This piece joins a robot's roll reducer to its bending wrist and houses the gears between. Zero is where roll and bend axes cross.

- Rear: reducer face at 150 mm, six M8 on a 116 mm circle, 80 mm recess 4 mm deep, 10 mm pin at 55 mm radius.
- Right: bend reducer, 126 mm across, face at 44 mm, 70 × 4 mm pilot, twelve M5 on 114 mm.
- Left: bearing carrier, face at 43 mm, 40 mm spigot, four M4 on 51 mm.
- Rearwards inside: 6206 bearings at 45–61 and 85–101 mm, 62 mm seal at 106–113 mm.
- Ahead: 26 mm bearing at 31–39 mm.
- Two 55 mm mitre gears mesh at zero, from the rear and the right, and two of 32 mm, from the rear and the left.

The wrist swings 125° each way. It passes at 51 mm from the bend axis on the left, and at 67 mm on the right; its round nose widens from 116 mm across at 110 mm ahead to 138 mm at 140 mm. Moment at the rear: 310 N m at rest, 2,350 at worst. Light weight matters. Greased inside, spatter outside; 300 yearly.

Two crossed round bodies follow from the two axes: a neck along the roll and a barrel across it. I cast them as one in A356 for lightness and machine the seats, which keeps the gear axes in a single piece.

The barrel is 96 mm across, so the swinging wrist clears it by 3 mm. It widens to 126 mm only under the bend reducer. One 62 mm bore from the rear takes both 6206 bearings and the seal, with a circlip groove between; 56 and 58 mm rooms hold the gears.

The neck grows from 78 to 99 mm towards its flange. Its thinnest ring has 8 mm of wall, and even the full 2,350 N m gives 2,350,000 / 28,000 mm³ = 84 MPa. As cast, A356 yields at about 85 MPa, which leaves no margin, so the casting must be heat-treated to T6: that yields at 165 MPa or more, about twice the stress.

The flange is 146 mm across and 15 mm thick. A turned relief ahead of it, down to 96 mm, makes room for the washers of the M8 screws. A low spigot centres the joint, and a reamed hole takes the pin. A tapped port admits grease.

At 125° the wrist's nose would pass a sharp front edge on the flange by only 0.8 mm, which is less than a casting may stray. So I turn a 3 mm chamfer on that edge, which opens the gap to 2.8 mm.

The part in CadQuery (millimetres):

```python
"""Wrist neck."""

import math
import cadquery as cq

PITCH = {4: 0.7, 5: 0.8, 6: 1}
TAP_DRILL = {4: 3.3, 5: 4.2, 6: 5}
DRILL_POINT = 118
LEAD_IN = 0.8  # chamfer at the mouth of every milled seat
PRESS = 0.01  # a bore is once or twice this much smaller than the outer ring pressed into it
SLIP = 0.04  # a spigot's undersize
SHIM = 1  # after DIN 988, chosen at assembly in steps of 0.1


def turn(plane, points):
    """Revolves (diameter, y) points about the y of plane."""
    return cq.Workplane(plane).polyline([(d / 2, y) for d, y in points]).close().revolve(360, (0, 0, 0), (0, 1, 0))


def slope(profile, start, end):
    """Draws on to a slope between two (diameter, y, corner radius) corners, and rounds both."""
    (d0, y0, r0), (d1, y1, r1) = start, end
    x0, x1 = d0 / 2, d1 / 2
    angle = math.atan2(x1 - x0, y1 - y0)
    t0, t1 = r0 * math.tan(angle / 2), r1 * math.tan(angle / 2)
    dx, dy = math.sin(angle), math.cos(angle)
    return (
        profile.lineTo(x0, y0 - t0)
        .tangentArcPoint((x0 + t0 * dx, y0 + t0 * dy), relative=False)
        .lineTo(x1 - t1 * dx, y1 - t1 * dy)
        .tangentArcPoint((x1, y1 + t1), relative=False)
    )


def bore(plane, mouth, way, *bores):
    """A stepped bore: (diameter, depth) or, where something fits, (diameter, depth, True) with a lead-in.

    Its mouth lies at mouth on the y of plane, and faces +y (way 1) or -y (way -1).
    """
    points, top = [], 0
    for d, depth, *fits in bores:
        points += [(d + 2 * LEAD_IN, top), (d, top + LEAD_IN), (d, depth)] if fits else [(d, top), (d, depth)]
        top = depth
    points = [(0, -2), (points[0][0], -2), *points[0 if len(bores[0]) > 2 else 1 :], (0, top)]
    return turn(plane, [(d, mouth - way * depth) for d, depth in points])


def drill(*steps):
    """A tool with (diameter, depth) steps down from z = 0, and the drill's point."""
    points, top = [(0, 0.2)], 0.2
    for d, depth in steps:
        points += [(d, top), (d, -depth)]
        top = -depth
    points.append((0, top - d / 2 / math.tan(math.radians(DRILL_POINT / 2))))
    return turn("XZ", points).val()


def tap(d, depth, deeper=0):
    """The tap drill runs on beyond the thread."""
    return drill((d, depth), (TAP_DRILL[d], depth + 3 * PITCH[d] + deeper))


def at_spots(spots, tool):
    return spots.eachpoint(lambda loc: tool.moved(loc), True)


REDUCER_PIN_D = 10
WAVE_PILOT = 4
BEND_WAVE_D, BEND_WAVE_PILOT = 126, 70
BEARINGS = {"6000": (10, 26, 8), "6206": (30, 62, 16)}  # ISO 15
NECK_FLANGE, NECK_FLANGE_D, NECK_SPIGOT = (135, 150), 146, (80, 3.5)  # behind the wrist centre
BEND_WAVE_AT, BARREL_FLANGE, BARREL_END, WRIST_BARREL_D, NECK_D = 44, 24, 43, 96, (78, 99)
NECK_RELIEF = (96, 10)
NECK_CHAMFER = 3  # on the flange's front edge, which the wrist's nose passes at 125 degrees
MITRE_SHOULDER = 44 + SHIM  # behind the shim that sets its backlash
NECK_REAR = NECK_FLANGE[1] + NECK_SPIGOT[1]
CARTRIDGE_D = 40
TIP_BEARING_AT = 31
SPACER_WIDE = 24
NECK_GROOVE = (65, MITRE_SHOULDER + 2 * BEARINGS["6206"][2] + SPACER_WIDE + SHIM, 2.15)
CAP_GROOVE = (27.2, -TIP_BEARING_AT - 9.3, 1.3)

# The neck, along X
spigot = NECK_SPIGOT[0] - SLIP
relief_at = NECK_FLANGE[0] - NECK_RELIEF[1]
neck = (
    slope(cq.Workplane("ZX").lineTo(NECK_D[0] / 2, 0), (NECK_D[0], 62, 60), (NECK_D[1], 122, 30))
    .lineTo(NECK_D[1] / 2, relief_at)
    .lineTo(NECK_RELIEF[0] / 2, relief_at)
    .lineTo(NECK_RELIEF[0] / 2, NECK_FLANGE[0])
    .lineTo(NECK_FLANGE_D / 2 - NECK_CHAMFER, NECK_FLANGE[0])
    .lineTo(NECK_FLANGE_D / 2, NECK_FLANGE[0] + NECK_CHAMFER)
    .lineTo(NECK_FLANGE_D / 2, NECK_FLANGE[1])
    .lineTo(spigot / 2, NECK_FLANGE[1])
    .lineTo(spigot / 2, NECK_REAR - LEAD_IN)
    .lineTo(spigot / 2 - LEAD_IN, NECK_REAR)
    .lineTo(0, NECK_REAR)
    .close()
    .revolve(360, (0, 0, 0), (0, 1, 0))
)

# The wrist barrel, along Y
barrel = (
    slope(
        cq.Workplane("XY").moveTo(0, -BARREL_END).lineTo(WRIST_BARREL_D / 2, -BARREL_END),
        (WRIST_BARREL_D, BARREL_FLANGE - 8, 4),
        (BEND_WAVE_D, BARREL_FLANGE, 3),
    )
    .lineTo(BEND_WAVE_D / 2, BEND_WAVE_AT)
    .lineTo(0, BEND_WAVE_AT)
    .close()
    .revolve(360, (0, 0, 0), (0, 1, 0))
)
neck = neck.union(barrel)

# Seats for the bearings, the reducer and the cartridge
neck = (
    neck.cut(bore("ZX", NECK_REAR, 1, (BEARINGS["6206"][1], NECK_REAR - MITRE_SHOULDER, True), (56, NECK_REAR - 4)))
    .cut(bore("XY", BEND_WAVE_AT, 1, (BEND_WAVE_PILOT, WAVE_PILOT + 1, True), (58, BEND_WAVE_AT + 22)))
    .cut(bore("XY", -BARREL_END, -1, (CARTRIDGE_D, 24, True)))
    .cut(
        bore(
            "ZX",
            -WRIST_BARREL_D / 2,
            -1,
            (32, 3.5),
            (BEARINGS["6000"][1] - PRESS, WRIST_BARREL_D / 2 - TIP_BEARING_AT, True),
            (22, 24),
        )
    )
)
for d, x, width in (NECK_GROOVE, CAP_GROOVE):
    neck = neck.cut(cq.Workplane("YZ", origin=(x, 0, 0)).circle(d / 2).extrude(width))

# Bolts and pin of the roll reducer, through the flange
flange = cq.Workplane("ZY", origin=(NECK_FLANGE[1], 0, 0))
flange_wide = NECK_FLANGE[1] - NECK_FLANGE[0]
pin_spot = (55 * math.cos(math.radians(30)), 55 * math.sin(math.radians(30)))
neck = neck.cut(flange.polarArray(116 / 2, 0, 360, 6).circle(9 / 2).extrude(flange_wide))
neck = neck.cut(flange.pushPoints([pin_spot]).circle(REDUCER_PIN_D / 2).extrude(flange_wide))

# Taps for the bend reducer and the cartridge
wave_spots = cq.Workplane("ZX", origin=(0, BEND_WAVE_AT, 0)).polarArray(114 / 2, 15, 360, 12)
cartridge_spots = cq.Workplane("XZ", origin=(0, -BARREL_END, 0)).polarArray(51 / 2, 45, 360, 4)
neck = neck.cut(at_spots(wave_spots, tap(5, 10))).cut(at_spots(cartridge_spots, tap(4, 10)))

# Grease port, tapped at its mouth, and drilled on through the wall
neck = neck.cut(cq.Workplane(obj=tap(6, 8, deeper=10)).translate((0, 0, WRIST_BARREL_D / 2)))

# Shallow marks, which stand in line with those on the neighbouring parts when the axis is at zero
for spot in ((sum(NECK_FLANGE) / 2, 0, NECK_FLANGE_D / 2), (0, 7 - BARREL_END, WRIST_BARREL_D / 2)):
    neck = neck.cut(cq.Workplane(obj=drill((4, 2.5))).translate(spot))

result = neck
```
